- Job: the load-bearing core of a robot arm's link, joining two joints at right angles. Two per robot, 100 a year.
- Datum: where the two joint axes meet. Joint A's axis is z, joint B's is y.
- Seat A faces −z at z = −172; seat B faces −y at y = 29. Each takes a 70 mm pilot, eight M4 screws on a 77 mm circle (8 mm of thread used) and a 3 mm clocking pin.
- Either seat takes a sensor flange or a motor unit, both 85 mm across where they bear. At seat B a rib of the covers stands round them above z = −20, and reaches to y = 28.3. Motor units are 69 across behind the pilot and end in a 57 mm circuit board with plugs, at z = −97 or y = 112.
- A flange's M6 screws, on a 34 mm circle, are driven from inside the frame. A cable harness passes from joint to joint.
- Covers screw on with M3 at x = ±13, y = ±47, z = −177. Inside they are 105 across round z; round y they narrow from 105 and end near y = 126.
- Load: 87 N m about either axis, and 110 N m at peak.
- Tooling money is short.

Two seats at right angles, with motors, boards and cables between them, call for a hollow elbow. I cast it in A356 with a sand core. At 100 a year a pattern and core box pay, while a solid block would mostly become chips.

Walls are 4.5 mm. Behind each seat the wall thickens to a collar, which leaves 15 mm after milling. The M4 threads are 10 mm deep in it and stay blind. At the peak of 110 N m each screw carries 110 / (8 × 0.0385) = 357 N across.

The core's prints leave openings that are needed anyway: 60 mm between tube and barrel, and 76 mm behind seat B. Boards of 57 mm, the harness and a long key pass them. A 22 mm hole on top is one more core print.

Both pilots and seat B's face carry 2 mm of stock and are milled. Seat A's face lies deeper, between the lugs: the casting ends at z = −187, so 15 mm is milled away there. Two lugs, 26 mm wide and reaching to a radius of 52 mm, are milled from a cast pad beside seat A and take the covers' screws.

CAD program (build123d, mm):

```python
"""Shoulder frame."""

import math
from bisect import bisect
from functools import cache
from itertools import accumulate
from typing import NamedTuple
from build123d import *
from build123d.topology.utils import BRepOffsetAPI_ThruSections as Lofter

X, Y, Z = Vector(1, 0, 0), Vector(0, 1, 0), Vector(0, 0, 1)
SHOULDER_SEAM = 193  # from joint B's axis to joint A's seam, where the next link begins
PITCH = {2: 0.4, 2.5: 0.45, 3: 0.5, 4: 0.7, 5: 0.8, 6: 1, 8: 1.25}
TIGHT = 0.03


class Size(NamedTuple):
    name: str
    face: float  # from the seam to the frame's face, on either side
    d: float  # reducer, housing flange and torque flange
    pilot: float
    circle: float  # screw circle in the frames
    m: float
    screws: int
    seat_screw: float  # length of those through reducer and housing
    rim_screw: float  # length of those through the torque flange's rim
    hub_circle: float
    hub_m: float
    hub_count: int
    hub_screw: float
    flange: float  # thickness of the housing's flange
    web: float  # thickness of the torque flange
    slot: float  # radius of the slots between its spokes
    gear: float  # pitch diameter of the strain wave gear
    stator: float  # its outside diameter
    bore: float  # and its bore
    stack: float
    brake: float  # length of the brake
    mount_screw: float
    collar: float  # depth of the frame's collar
    hold_screw: float  # length of the two that keep reducer and housing together out of the frame
    longer: float = 0  # how far a long cup moves motor and output away from the seam

    @property
    def kin(self):  # the size whose bearing plate, brake and torque flange it has
        return LARGE if self.longer else self

    @property
    def gear_flange(self):  # where the seat screws bear
        return GEAR_FLANGE + self.longer

    @property
    def gear_back(self):  # where the cup meets the output
        return GEAR_BACK + self.longer

    @property
    def hold_seat(self):  # where the holding screws bear
        return self.hold_screw - self.face + 0.5

    @property
    def front(self):  # front of the housing
        return self.flange - self.face

    @property
    def output(self):  # output face of the reducer
        return self.face - self.web

    @property
    def stack_top(self):
        return self.front - 10

    @property
    def floor(self):  # inside of the housing's rear wall
        return self.stack_top - self.stack - 5

    @property
    def back(self):  # back of the housing
        return self.floor - REAR_WALL

    @property
    def mount(self):  # where the board mount stands on the brake
        return self.back - self.brake

    @property
    def board(self):  # underside of the drive board
        return self.mount - MOUNT_HEIGHT


LARGE = Size("Large", 21, 85, 70, 77, 4, 8, 30, 16, 34, 6, 8, 16, 4, 8, 28, 63, 60, 42, 20, 12, 20, 15, 20)
LONG_CUP, LONG_STACK = 16, 28  # the shoulder's gear is this much longer than the flat ones; its motor's stack
LONG = LARGE._replace(name="Long", face=LARGE.face + LONG_CUP / 2, longer=LONG_CUP / 2, stack=LONG_STACK, seat_screw=45, hold_screw=30)
DOWEL_D = 3
DOWEL_DEPTH = 5.5
GEAR_FLANGE = 1
GEAR_BACK = -0.5
REAR_WALL = 4
MOUNT_HEIGHT = 11
SEAM_SCREW = 16
SEAM_SCREW_Y = 47
LUG_X, LUG_R, LUG_FRONT, LUG_BACK, LUG_ROOM, LUG_ROOT = 13, 52, 11, 31, 43.5, 6.5  # the lugs that take the covers' screws
FRAME_WALL = 4.5
COLLAR_R = 44
STOCK = 2
DRAFT = 1.5


def rod(a, b, r, r_end=None):
    """Round bar with ball ends from a to b."""
    (i, j, k), span, taper = [q - p for p, q in zip(a, b)], math.dist(a, b) ** 2 or 1, (r_end or r) - r

    def form(p):
        x, y, z = p[0] - a[0], p[1] - a[1], p[2] - a[2]
        t = min(max((x * i + y * j + z * k) / span, 0), 1)
        far = math.hypot(x := x - t * i, y := y - t * j, z := z - t * k) or 1e-9
        return far - r - t * taper, (x / far, y / far, z / far)
    return form


def ball(at, r):
    return rod(at, at, r)


def flat(at, normal):
    """All that lies behind a plane."""
    i, j, k = Vector(normal).normalized()
    return lambda p: ((p[0] - at[0]) * i + (p[1] - at[1]) * j + (p[2] - at[2]) * k, (i, j, k))


def hollow(form):
    def other(p):
        far, (i, j, k) = form(p)
        return -far, (-i, -j, -k)
    return other


def joined(one, two, radius):
    """Both forms, with a fillet in the corner between them."""
    def form(p):
        (a, m), (b, n) = one(p), two(p)
        u, v, c = radius - a, radius - b, max(m[0] * n[0] + m[1] * n[1] + m[2] * n[2], -0.95)
        if u <= c * v or v <= c * u or c > 0.99999:
            return (a, m) if a < b else (b, n)
        out = [((u - c * v) * i + (v - c * u) * j) / (1 - c * c) for i, j in zip(m, n)]
        far = math.sqrt((u * u + v * v - 2 * c * u * v) / (1 - c * c))
        return radius - far, [w / far for w in out]
    return form


def trimmed(one, two, radius):
    """What both forms share, with its edge rounded."""
    return hollow(joined(hollow(one), hollow(two), radius))


def barrel(x, r, back, cap, crown, edge, r_cap=None):
    """Joint barrel along y at x, from its flat back to a crowned cap."""
    tube = trimmed(rod((x, back, 0), (x, cap, 0), r, r_cap), flat((0, back, 0), (0, -1, 0)), 14)
    return trimmed(tube, ball((x, cap - crown, 0), crown), edge)


def tube(rows):
    """Oval tube along z through rows (z, y from, y to, half its width in x), which guide it as a spline's poles do."""
    heights, poles = [r[0] for r in rows], [r[1:] for r in (rows[0], *rows, rows[-1])]

    def row(z):
        k = min(max(bisect(heights, z) - 1, 0), len(rows) - 2)
        t = min(max((z - heights[k]) / (heights[k + 1] - heights[k]), 0), 1)
        a, b, c, d = (1 - t) ** 3, 3 * t ** 3 - 6 * t * t + 4, -3 * t ** 3 + 3 * t * t + 3 * t + 1, t ** 3
        return [(a * p + b * q + c * r + d * s) / 6 for p, q, r, s in zip(*poles[k:k + 4])]

    def form(p):
        (y0, y1, half), (u0, u1, wider) = row(p[2]), row(p[2] + 1)
        a, b = p[0] / half, (2 * p[1] - y0 - y1) / (y1 - y0)
        size = math.hypot(a, b) or 1e-9
        slope = (a / half / size, 2 * b / (y1 - y0) / size, math.hypot(p[0] / wider, (2 * p[1] - u0 - u1) / (u1 - u0)) - size)
        steep = max(math.hypot(*slope), 1 / 60)
        return (size - 1) / steep, [s / steep for s in slope]
    return form


def onto(form, p, inset):
    """The nearest point that lies inset under the form's face."""
    for _ in range(4):
        far, (i, j, k) = form(p)
        far += inset
        p = (p[0] - far * i, p[1] - far * j, p[2] - far * k)
        if abs(far) < 0.15:
            break
    return p


def met(form, start, ray, inset=0, reach=1):
    """Where a ray from inside meets the form's face."""
    for _ in range(25):
        far = form(point := [c + reach * w for c, w in zip(start, ray)])[0] + inset
        reach -= max(far, -15)
        if abs(far) < 0.1:
            break
    return onto(form, point, inset)


def evened(points, count):
    """So many points at even steps along a chain of points."""
    run = [0, *accumulate(math.dist(a, b) for a, b in zip(points, points[1:]))]
    spots = [(min(bisect(run, s := run[-1] * k / (count - 1)), len(points) - 1), s) for k in range(count)]
    return [[u + (v - u) * (s - run[i - 1]) / (run[i] - run[i - 1] or 1) for u, v in zip(points[i - 1], points[i])] for i, s in spots]


def section(form, centre, axis, side, cone, inset, count):
    """The points where a cone of rays about the axis meets the form's face."""
    plane, out, on = Plane(centre, x_dir=side - axis * side.dot(axis), z_dir=axis), math.sin(math.radians(cone)), math.cos(math.radians(cone))
    start, ways = tuple(centre), list(zip(plane.x_dir, plane.y_dir, axis))
    turns = [2 * math.pi * k / count for k in range(count)]
    return [met(form, start, [(u * math.cos(t) + v * math.sin(t)) * out + w * on for u, v, w in ways], inset) for t in turns]


def sections(form, spine, side, inset=0, closed=True, rings=48, count=56):
    """Even sections of a form along a spine of (point, direction) stations; a closed one ends in a dome."""
    net, stations, side = [], [(Vector(at), Vector(way).normalized()) for at, way in spine], Vector(side)
    for (a, m), (b, n) in zip(stations, stations[1:]):
        many = math.ceil(((b - a).length + m.get_angle(n)) / 12)
        net += [section(form, a + (b - a) * (k / many), (m + (n - m) * (k / many)).normalized(), side, 90, inset, count) for k in range(many)]
    net += [section(form, *stations[-1], side, cone, inset, count) for cone in (range(90, 1, -11) if closed else [90])]
    for _ in range(3):
        net = [[onto(form, p, inset) for p in ring] for ring in zip(*(evened(line, rings) for line in zip(*net)))]
        net = [[onto(form, p, inset) for p in evened([*ring, ring[0]], count + 1)[:-1]] for ring in net]
    net = [[Vector(p) for p in ring] for ring in net]
    for k in (0, -1):  # the end sections are flat
        middle = sum(net[k], Vector()) / count
        normal = (net[k][0] - middle).cross(net[k][count // 4] - middle).normalized()
        net[k] = [p - normal * (p - middle).dot(normal) for p in net[k]]
    return net


def lofted(*form, **how):
    """A smooth solid through the sections, each kept in its own sense of turning."""
    skin = Lofter(True, False)
    skin.CheckCompatibility(False)
    for ring in sections(*form, **how):
        skin.AddWire(Wire([Edge.make_spline(ring, periodic=True, parameters=list(range(len(ring) + 1)))]).wrapped)
    return Solid(skin.Shape())


SHOULDER_FRAME_ROWS = [(-200, -44, 44, 44), (-175, -44, 44, 44), (-150, -41, 41, 43), (-125, -43, 43, 43), (-100, -38, 64, 43), (-75, -4, 84, 43),
                       (-50, 22, 96, 42), (-25, 24, 98, 41), (0, 26, 96, 39), (25, 36, 84, 26), (50, 52, 64, 6)]
SHOULDER_FRAME = (joined(trimmed(tube(SHOULDER_FRAME_ROWS), flat((0, 0, 25), Z), 8), barrel(0, COLLAR_R, 2, 102, 200, 14), 12),
                  [((0, 0, -SHOULDER_SEAM + 6), Z), ((0, 0, -130), Z), ((0, 55, -5), Z)], X)


def chamfered(points):
    """An outline's points; a third number breaks that corner."""
    out = []
    for before, (*at, last), after in zip(points[-1:] + points[:-1], [(*p, 0)[:3] for p in points], points[1:] + points[:1]):
        out += [tuple(a + (b - a) * last / math.dist(at, to[:2]) for a, b in zip(at, to)) for to in ((before, after) if last else (after,))]
    return out


def half_section(points, plane=Plane.XY):
    """A sketch of (r, z) points, to be revolved about the plane's z."""
    return Face(Wire.make_polygon([plane.from_local_coords((r, 0, z)) for r, z in chamfered(list(points))]))


def turned(points, plane=Plane.XY, mode=Mode.ADD):
    return revolve(half_section(points, plane), Axis(plane.origin, plane.z_dir), mode=mode)


def circle_of(d, count, start=0):
    return [(d / 2 * math.cos(a), d / 2 * math.sin(a)) for a in (math.radians(start + 360 * k / count) for k in range(count))]


def pins(points, d, z0, z1, plane=Plane.XY):
    """Cylinders along the plane's z, between two heights."""
    return [Solid.make_cylinder(d / 2, abs(z1 - z0), Plane(plane.from_local_coords((x, y, min(z0, z1))), plane.x_dir, plane.z_dir)) for x, y in points]


def holes(points, d, z0, z1, plane=Plane.XY):
    add(pins(points, d, z0, z1, plane), mode=Mode.SUBTRACT)


def blind_threads(points, m, top, depth, plane=Plane.XY):
    """Threads down from top, drilled two pitches deeper."""
    holes(points, m, top, top - depth, plane)
    holes(points, m - PITCH[m], top, top - depth - 2 * PITCH[m], plane)


def reamed(points, d, top, depth, plane=Plane.XY):
    holes(points, d, top, top - depth, plane)
    holes(points, round(d - 0.2, 1), top, top - depth - 0.6, plane)


MIDDLE = [(0, 0)]


def mouth(at, out):
    """Where a joint meets a link: origin in the seam, z out of the link."""
    return Plane(at, x_dir=X, z_dir=out)


SHOULDER_END, SHOULDER_SIDE = mouth((0, 0, -SHOULDER_SEAM), -Z), mouth((0, 0, 0), -Y)


def seam_screws(end, depth=SEAM_SCREW):
    """Planes on the lugs' sides, z outward, one for each shell screw beside a seam."""
    return [Plane(end.from_local_coords((side * LUG_X, y, -depth)), x_dir=Y, z_dir=X * side) for side in (1, -1) for y in (SEAM_SCREW_Y, -SEAM_SCREW_Y)]


def collar(size, outside, bore=None):
    """Half section of the collar behind a joint's face, with a sloping back."""
    inside, back = (bore or size.pilot) / 2 - STOCK, -size.face - size.collar
    return [(inside, 0), (outside, 0), (outside, back - (outside - inside) / 3), (inside, back)]


def drafted(plane, pull, top, bottom):
    """Keeps what lies between two heights, with draft on both faces from the parting."""
    fall = 2 * LUG_R * math.tan(math.radians(DRAFT))
    with BuildSketch(Plane(plane.origin, pull, pull.cross(plane.z_dir))) as roof:
        Polygon((0, bottom), (2 * LUG_R, bottom + fall), (2 * LUG_R, top - fall), (0, top), (-2 * LUG_R, top - fall), (-2 * LUG_R, bottom + fall), align=None)
    extrude(roof.sketch, 3 * LUG_R, both=True, mode=Mode.INTERSECT)


def lug_pad(end, r, back, pull=X):
    """The oval cast pad from which a collar and its two lugs are milled."""
    with BuildPart() as pad:
        with BuildSketch(end):
            Ellipse(r + 3, LUG_R + 4)
            Circle(r - 3, mode=Mode.SUBTRACT)
        extrude(amount=-2 * back)
        drafted(end, pull, -7, 0.5 - back)
    return pad.part


@cache
def lug_outline(r):
    """A collar with its two lugs, as milled."""
    with BuildSketch() as outline:
        Circle(LUG_R)
        Rectangle(2 * LUG_X, 3 * LUG_R, mode=Mode.INTERSECT)
        Circle(r)
        fillet([v for v in outline.vertices() if abs(abs(v.X) - LUG_X) < 1e-6 and math.hypot(v.X, v.Y) < r + 1], LUG_ROOT)
    return outline.sketch


def mill_lugs(end, r, front, back):
    with BuildSketch() as waste:
        Circle(LUG_R + 5)
        add(lug_outline(r), mode=Mode.SUBTRACT)
    extrude(end.offset(-back) * waste.sketch, back + 12, dir=end.z_dir, mode=Mode.SUBTRACT)
    holes(MIDDLE, 2 * LUG_R + 8, -front, 12, end)


def mill_seat(side, size, room):
    """Face, pilot bore and screw circle for a joint."""
    holes(MIDDLE, 2 * room, -size.face, 30, side)
    turned([(0, 0), (size.pilot / 2 + 0.5, 0), (size.pilot / 2 + 0.5, -size.face), (size.pilot / 2, -size.face - 0.5),
            (size.pilot / 2, -size.face - size.collar - 2), (0, -size.face - size.collar - 2)], side, Mode.SUBTRACT)
    blind_threads(seat_screws(size), size.m, -size.face, seat_thread(size), side)
    reamed(seat_dowel(size), DOWEL_D - TIGHT, -size.face, DOWEL_DEPTH + 0.5, side)


def seat_screws(size):
    return circle_of(size.circle, size.screws)


def seat_dowel(size, way=1):
    return circle_of(size.circle, 1, way * 180 / size.screws)


def seat_thread(size):
    return max(size.seat_screw - size.face - size.gear_flange, size.rim_screw - size.web) + 2


def mill_end(end, size=LARGE):
    """A large joint's seat between two lugs."""
    mill_lugs(end, COLLAR_R, LUG_FRONT, LUG_BACK)
    with BuildSketch() as between:
        Circle(LUG_R + 4)
        Rectangle(2 * LUG_X, 3 * LUG_R, mode=Mode.SUBTRACT)
    extrude(end.offset(-LARGE.face) * between.sketch, LARGE.face, dir=end.z_dir, mode=Mode.SUBTRACT)
    mill_seat(end, size, LUG_ROOM)


def tap_lugs(end, depth=SEAM_SCREW):
    for side in seam_screws(end, depth):
        blind_threads(MIDDLE, 3, 0, LUG_THREAD, side)


class Casting(NamedTuple):
    """A cored frame as it leaves the sand: its outside, its room, the windows that the core's prints leave, and pads."""
    outside: Part
    room: Part
    windows: list
    pads: list = []


SHOULDER_WINDOWS = (60, 76)
CORE_VENT = (62, 22)  # y and diameter of the print on top of the shoulder's barrel
LUG_THREAD = 8
SHOULDER_ROOM = 54


def cored(form, collars, **how):
    with BuildPart() as room:
        add(lofted(*form, inset=FRAME_WALL, rings=34, count=40, **how))
        for points, plane in collars:
            turned(points, plane, Mode.SUBTRACT)
    return lofted(*form, rings=34, count=40, **how), room.part


def solid_of(points, plane):
    return Solid.revolve(half_section(points, plane), 360, Axis(plane.origin, plane.z_dir))


def seat_print(side, r, face):
    """A core print that stands on a seat and leaves STOCK on its face."""
    return solid_of([(0, STOCK - face), (r, STOCK - face), (r + 1, 20), (0, 22)], side)


def bore_core(side, size, bore=None):
    return pins(MIDDLE, (bore or size.pilot) - 2 * STOCK + 0.2, 20, -size.face - size.collar - 3, side)


@cache
def shoulder_casting():
    windows = [seat_print(SHOULDER_SIDE, SHOULDER_ROOM - 2, LONG.face), *bore_core(SHOULDER_END, LARGE), *bore_core(SHOULDER_SIDE, LONG),
               *pins(MIDDLE, SHOULDER_WINDOWS[0], -130, -44.5), *pins(MIDDLE, SHOULDER_WINDOWS[1], -85, -125, SHOULDER_SIDE), *pins([(0, CORE_VENT[0])], CORE_VENT[1], 30, 58)]
    return Casting(*cored(SHOULDER_FRAME, [(collar(LARGE, 48), SHOULDER_END), (collar(LONG, 48), SHOULDER_SIDE)]), windows,
                   [lug_pad(SHOULDER_END, COLLAR_R, LUG_BACK)])


def as_cast(casting):
    add(casting.outside)
    for window in casting.windows:
        add(window, mode=Mode.SUBTRACT)
    add(casting.room, mode=Mode.SUBTRACT)
    for pad in casting.pads:
        add(pad)


with BuildPart() as frame:
    as_cast(shoulder_casting())
    mill_end(SHOULDER_END)
    tap_lugs(SHOULDER_END)
    mill_seat(SHOULDER_SIDE, LONG, SHOULDER_ROOM)

result = frame.part
```
